The stern castle of a model ship on a weather vane is stacked from open boxes. This is the second one. Lengths run forward along the centre line from a common origin, heights from the underside of this piece's floor, square to it.

- Below: the first box's wall tops, 211 mm wide outside, from -24 to 292 mm.
- Above: the poop's flat floor at height 84 mm, from -68 to 274 mm and 222 mm wide. It needs support near its edges.
- A 14 mm mast passes through on the centre line, 201 mm along at floor level, leaning aft 16 degrees from square.
- Two 6 mm rods, 318 mm long, are soldered along each side.

In a storm 1,500 Pa presses on the sides, and a sail pushes the mast sideways with 210 N, 370 mm above this floor. Rain must run out. Weight here costs twice, since it is balanced at the bow. 20 a year.

One sheet of 1 mm copper, cut by laser, gives the floor and four walls folded up on the brake. Copper folds softly, solders well and weathers safely.

The neighbours set the slopes. The floor runs from -35 to 293 mm, over the walls below. The aft wall leans out 19 degrees and the fore wall leans aft 16 degrees, so their tops meet the poop's floor just inside its ends. The sides stand upright, 219 mm apart outside, and the rods lie flat on them.

A 190 × 170 mm opening in the floor saves 0.29 kg here and about as much ballast at the bow. It stops just short of the mast's hole, a slot 15.5 mm long that allows for the lean. The walls do not quite touch at the corners, and rain leaves there. The lower ends of these gaps are the weak points: the storm may pass copper's 150 MPa locally, which is to be tested.

CAD program (OpenSCAD, mm):

```openscad
// Upper tier.

$fn = 96;

FIT = 0.1;
CUT = 0.25;
COPPER = 1;
BEND_R = 1.5;
CASTLE_RISE = 6;
STERN_AT = [-498, 412];
LOWER_TIER = [0, 302, 103, 103, 72, [17, 0, -10]];
UPPER_TIER = [-35, 293, 107, 107, 84, [19, 0, -16]];
WELL = [190, 170, 10];  // it lightens the upper tier's floor
WELL_X = 95;
MIZZEN = [[-265, 320], -10, 786, 14];

BEND_STEPS = 24;
eps = 0.01;

aft = UPPER_TIER[0];
fore = UPPER_TIER[1];
half_aft = UPPER_TIER[2];
half_fore = UPPER_TIER[3];
height = UPPER_TIER[4];
lean_aft = UPPER_TIER[5][0];
lean_side = UPPER_TIER[5][1];
lean_fore = UPPER_TIER[5][2];
corners = [[aft, -half_aft], [aft, half_aft], [fore, half_fore], [fore, -half_fore]];
leans = [lean_aft, lean_side, lean_fore, lean_side];

// The mast's heel, x and z in the upper tier's frame
from_stern = MIZZEN[0] - STERN_AT;
heel = [
    from_stern.x * cos(CASTLE_RISE) - from_stern.y * sin(CASTLE_RISE),
    from_stern.x * sin(CASTLE_RISE) + from_stern.y * cos(CASTLE_RISE) - LOWER_TIER[4]
];
mast_x = heel.x + (COPPER / 2 - heel.y) * tan(MIZZEN[1] - CASTLE_RISE);

// A point of a bend's section: x outward from the floor's edge, y up.
function bend_point(r, angle) = [r * sin(angle), COPPER + BEND_R - r * cos(angle)];

// How far a wall's top reaches past its floor's edge, less the gap to its neighbour.
function overhang(lean, height) =
    let (rise = height - COPPER - BEND_R)
    (BEND_R - 2 * FIT + rise * sin(lean)) / cos(lean);

// A wall folded up from the floor's edge a to b (clockwise), with its bend.
module folded_wall(a, b, lean, height, left, right) {
    edge = b - a;
    length = norm(edge);
    angle = 90 - lean;
    outer = bend_point(BEND_R + COPPER, angle);
    inner = bend_point(BEND_R, angle);
    high = (height - max(outer.y, inner.y)) / cos(lean);
    up = (high + eps) * [cos(angle), sin(angle)];
    reach = 2 * (BEND_R + COPPER);

    section = concat(
        [[-eps, 0]],
        [for (i = [0 : BEND_STEPS]) bend_point(BEND_R + COPPER, angle * i / BEND_STEPS)],
        [outer + up, inner + up],
        [for (i = [BEND_STEPS : -1 : 0]) bend_point(BEND_R, angle * i / BEND_STEPS)],
        [[-eps, COPPER]]
    );

    translate([a.x, a.y, 0])
    rotate([0, 0, atan2(edge.y, edge.x)])
    intersection() {
        // Bend and wall in section, longer than the wall
        translate([-height, 0, 0])
        rotate([90, 0, 90])
        linear_extrude(length + 2 * height)
        polygon(section);

        // Outline, square to the wall's face
        translate([0, outer.x, outer.y])
        rotate([angle, 0, 0])
        translate([0, 0, -eps])
        linear_extrude(reach + eps)
        polygon([
            [0, -reach], [length, -reach], [length, 0],
            [length + right, high], [-left, high], [0, 0]
        ]);
    }
}

module mast_hole() {
    slot_length = MIZZEN[3] + 1.5;
    slot_width = MIZZEN[3] + CUT;
    translate([mast_x, 0])
    hull()
    for (side = [-1, 1])
        translate([side * (slot_length - slot_width) / 2, 0])
        circle(d = slot_width);
}

module well() {
    translate([WELL_X, 0])
    offset(r = WELL[2])
    offset(delta = -WELL[2])
    square([WELL[0], WELL[1]], center = true);
}

union() {
    // A floor with a hole for its mast
    linear_extrude(COPPER)
    difference() {
        polygon(corners);
        mast_hole();
        well();
    }

    // Aft, port, fore and starboard wall
    for (k = [0 : 3])
        folded_wall(
            corners[k], corners[(k + 1) % 4], leans[k], height,
            overhang(leans[(k + 3) % 4], height),
            overhang(leans[(k + 1) % 4], height)
        );
}
```
